Owners will pull this out by hand after every clean: the debris basket of a pool robot. At least 4 L, 1 kg of wet debris, 15 m³/h through its walls. If the mesh clogs it comes up full of water, 50 N.

Origin: centre of the inlet throat's top face; x across, y rearward, z up.

- Throat: 179.6 × 45.6 mm outside, corners 8, clear opening 174 × 40. It stands 21 mm above the hull floor.
- The basket passes a top opening at z 153: x ±130, y -74 to +83, corners 16. Ribs below guide it. The closed lid's pad is at z 157.
- Cover: 2.4 mm thick, with a 20 mm wide hook at the middle of each end that catches upward at z 133, pressed free from outside.
- Rubber flap over the inlet: four 3.5 mm pegs at x ±22 and ±66, y -15.
- Filter: a nylon mesh sleeve, 180 µm, 0.4 mm thick. At the middle of each end it is cut away, 29 mm wide from z 113 up; there the hook's tongue, 25 mm wide, covers the wall from inside.

Supply: 30,000 a year.

Polypropylene suits a part that is wet, knocked and rinsed daily. It is injection moulded over the mesh sleeve, so no frame or glue line can let grit past; four side slides press the mesh to the core through the windows.

The body is 254 × 149.5 mm at the top, 3 mm clear of the opening on the left and right, and 154 mm high. With 2.4 mm walls it holds about 4.9 L under the cover. Twenty-four windows give some 640 cm² of mesh, so 15 m³/h passes at only 0.07 m/s. Bars of 9 mm between them carry a full basket's 50 N.

A chimney round the inlet rises 25 mm, so debris can't slide back when the flow stops. The flap's four pegs sit in a shelf along its front edge. Below, a collar 6 mm deep, flared by 2 mm, finds the throat as the basket drops in and laps it with about 0.4 mm of play; the basket's floor rests on the throat's top face.

Each end has a window 21 × 18 mm whose upper edge catches the cover's hook, open to a finger from outside.

The model, in CadQuery:

```python
"""Basket. x runs across, y rearward, z up, from the robot's own origin: the centre of the throat's top face lies at (0, 305, 37)."""

import math
import cadquery as cq

WALL = 3
FINE_DRAFT = 0.6


def lean(length, angle=FINE_DRAFT):
    return length * math.tan(math.radians(angle))


SLOT_Y, SLOT, SLOT_CORNER, THROAT_Z = 305, (174, 40), 5, 37
PEG_D = 3.5
BASKET_X, BASKET_Y, BASKET_TOP, BASKET_WALL, BASKET_CORNER = 127, (232.5, 382), 191, 2.4, 12
BASKET_BAR = 9
WINDOW_ROWS = ((47, 106), (115, 172))
CHIMNEY_Z = 62
FLAP_PEGS = (-66, -22, 22, 66)
BASKET_HOOK_Z = (152, 170)
BASKET_HOOK = 20
END_WINDOW_ROWS = ((47, 92), (101, 146))
BASKET_COLLAR = 6
BASKET_FLARE = 2


def plan(width, length, corner, y, z, inset=0):
    """A plan view with round corners, centred on x = 0."""
    outline = cq.Sketch().rect(width - 2 * inset, length - 2 * inset).vertices().fillet(corner - inset)
    return outline.moved(cq.Location(cq.Vector(0, y, z)))


def tiers(*sections):
    """A solid with straight flanks from each outline to the next."""
    return cq.Workplane("XY").placeSketch(*sections).loft(ruled=True)


def slot_plan(z, inset=0):
    return plan(*SLOT, SLOT_CORNER, SLOT_Y, z, inset)


def slot_drafted(z0, z1, inset=0):
    """The slot's outline as a solid that narrows from z0 to z1."""
    return tiers(slot_plan(z0, inset), slot_plan(z1, inset + lean(abs(z1 - z0))))


middle, length = sum(BASKET_Y) / 2, BASKET_Y[1] - BASKET_Y[0]


def basket_plan(z, inset=0):
    return plan(2 * BASKET_X, length, BASKET_CORNER, middle, z, inset + lean(BASKET_TOP - z))


def basket_body(inset, z0, z1):
    return tiers(basket_plan(z0, inset), basket_plan(z1, inset))


floor = THROAT_Z + BASKET_WALL
basket = basket_body(0, THROAT_Z, BASKET_TOP).cut(basket_body(BASKET_WALL, floor, BASKET_TOP))

# The windows of the long walls, and those of the ends
long_pitch, end_pitch = (2 * (BASKET_X - BASKET_CORNER)) / 4, (length - 2 * BASKET_CORNER) / 2
for z0, z1 in WINDOW_ROWS:
    basket = basket.cut(
        cq.Workplane("XZ", origin=(0, middle, (z0 + z1) / 2))
        .rarray(long_pitch, 1, 4, 1)
        .rect(long_pitch - BASKET_BAR, z1 - z0)
        .extrude(length, both=True)
        .edges("|Y")
        .fillet(5)
    )
for z0, z1 in END_WINDOW_ROWS:
    basket = basket.cut(
        cq.Workplane("YZ", origin=(0, middle, (z0 + z1) / 2))
        .rarray(end_pitch, 1, 2, 1)
        .rect(end_pitch - BASKET_BAR, z1 - z0)
        .extrude(BASKET_X + 2, both=True)
        .edges("|X")
        .fillet(5)
    )
basket = basket.cut(
    cq.Workplane("YZ", origin=(0, middle, sum(BASKET_HOOK_Z) / 2))
    .rect(BASKET_HOOK + 1, BASKET_HOOK_Z[1] - BASKET_HOOK_Z[0])
    .extrude(BASKET_X + 2, both=True)
)

# the chimney keeps debris from falling back, and a flared collar under it slips over the hull's throat
basket = (
    basket.union(slot_drafted(floor - 1, CHIMNEY_Z, -BASKET_WALL))
    .union(slot_drafted(THROAT_Z + 1, THROAT_Z - BASKET_COLLAR, -WALL - BASKET_FLARE - 1.3))
    .cut(slot_drafted(THROAT_Z, CHIMNEY_Z - BASKET_WALL))
    .cut(
        tiers(
            *(
                slot_plan(THROAT_Z - depth, -WALL - play)
                for depth, play in ((BASKET_COLLAR, BASKET_FLARE), (2, 0.2), (0, 0.1))
            )
        )
    )
)

FLAP_ROOT_Y = SLOT_Y - SLOT[1] / 2 + 5
front, rear = FLAP_ROOT_Y + 6, SLOT_Y + SLOT[1] / 2 - 1
opening = (
    cq.Workplane("XY", origin=(0, (front + rear) / 2, CHIMNEY_Z - 4))
    .rect(SLOT[0] - 2, rear - front)
    .extrude(5)
    .edges("|Z")
    .fillet(SLOT_CORNER)
)
peg_holes = (
    cq.Workplane("XY", origin=(0, FLAP_ROOT_Y, CHIMNEY_Z))
    .pushPoints([(x, 0) for x in FLAP_PEGS])
    .circle((PEG_D + 0.1) / 2)
    .extrude(-4)
)

result = basket.cut(opening).cut(peg_holes)
```
